Design the panel that closes the back of an indoor robot's chassis and carries its laptop stand. Sizes count from the robot's middle plane, up from the floor plate, and forwards from the deck's rear edge.

- Opening: 133 mm high between floor plate and deck, 192 mm wide between the corner uprights.
- M4 screws come through the deck 36 mm to each side, 14 and 30 mm in, and through the floor plate 36 mm to each side, 14 mm in.
- On the floor plate, an axle support begins 27.4 mm in.
- Two laptop supports bolt on from behind with M4 screws, 74 mm to each side, at heights of 46.9, 70.9 and 118.9 mm.
- A USB lead leaves through a grommet for a 20 mm hole, 36 mm left at 108.9 mm; its M4 clip screw is 6 mm right at 98.9 mm.
- A person leaning on the laptop pulls each support's top screw with about 150 N.
- Yearly need: 50.

The laptop stand decides this panel: its screws pull rearward on a thin sheet, so the sheet needs stiff edges and proper threads. I bend 2 mm 5052 into a channel, 133 mm high and 188 mm wide, which leaves 2 mm to each upright.

The foot flange is 24 mm deep and stops 3.4 mm short of the axle support. The top flange can be deeper, 38 mm, and takes two rows of screws 16 mm apart. They resist the tilting that a hand on the laptop causes.

Two millimetres is too thin for useful M4 threads, so all thirteen screw points are 5.4 mm holes for clinch nuts: six in the flanges, six for the supports and one for the cable clip. The stand can then be removed from outside with the chassis closed. Laser cutting places these holes and the 20 mm grommet hole in the flat, before bending.

The model, in CadQuery:

```python
"""Rear panel.

Here z counts up from the ground, with the floor plate's top at 59.1, and y counts
rearward from the robot's middle, with the deck's rear edge at 268. x points to the robot's left.
"""

import cadquery as cq

SIDES = (1, -1)
CLINCH_HOLE = 5.4
WHEEL_D = 203.2
AXLE_Z = WHEEL_D / 2
BEAM_W = 55
RISER_H = 15
SHEET_T = 2
BEND_R = 2
HEIGHT = 133  # between floor plate and deck; sheets that slide in between are bent up to 0.3 under this, never over
FLOOR_TOP = AXLE_Z - BEAM_W / 2 - RISER_H
DECK_Z = FLOOR_TOP + HEIGHT
DECK_Y = 268
GROMMET_HOLE = 20
END_TOP_FLANGE, END_FOOT_FLANGE = 38, 24
END_SCREW_X, END_SCREW_YS = 36, (254, 238)
REAR_PANEL_W = 188
REAR_GROMMET, USB_CLIP_X = (36, 168), -6
CLIP_SCREW = 10
RAIL_X = 74
STAND_SCREW_ZS = (130, 178)
BRACE_SCREW_Z = 106

STAND_SCREWS = [(s * RAIL_X, z) for s in SIDES for z in (*STAND_SCREW_ZS, BRACE_SCREW_Z)]
REAR_SCREWS = STAND_SCREWS + [(USB_CLIP_X, REAR_GROMMET[1] - CLIP_SCREW)]

section = [
    (DECK_Y - END_FOOT_FLANGE, FLOOR_TOP),
    (DECK_Y, FLOOR_TOP),
    (DECK_Y, DECK_Z),
    (DECK_Y - END_TOP_FLANGE, DECK_Z),
    (DECK_Y - END_TOP_FLANGE, DECK_Z - SHEET_T),
    (DECK_Y - SHEET_T, DECK_Z - SHEET_T),
    (DECK_Y - SHEET_T, FLOOR_TOP + SHEET_T),
    (DECK_Y - END_FOOT_FLANGE, FLOOR_TOP + SHEET_T),
]

panel = (
    cq.Workplane("YZ")
    .polyline(section)
    .close()
    .extrude(REAR_PANEL_W / 2, both=True)
    .edges("|X and >>Y[-2]")
    .fillet(BEND_R)
    .edges("|X and >Y")
    .fillet(BEND_R + SHEET_T)
)

rear_openings = (
    cq.Workplane("XZ", origin=(0, DECK_Y, 0))
    .pushPoints(REAR_SCREWS)
    .circle(CLINCH_HOLE / 2)
    .pushPoints([REAR_GROMMET])
    .circle(GROMMET_HOLE / 2)
    .extrude(SHEET_T)
)
panel = panel.cut(rear_openings)

for z, ys in ((FLOOR_TOP, END_SCREW_YS[:1]), (DECK_Z - SHEET_T, END_SCREW_YS)):
    holes = (
        cq.Workplane("XY", origin=(0, 0, z))
        .pushPoints([(s * END_SCREW_X, y) for s in SIDES for y in ys])
        .circle(CLINCH_HOLE / 2)
        .extrude(SHEET_T)
    )
    panel = panel.cut(holes)

result = panel
```
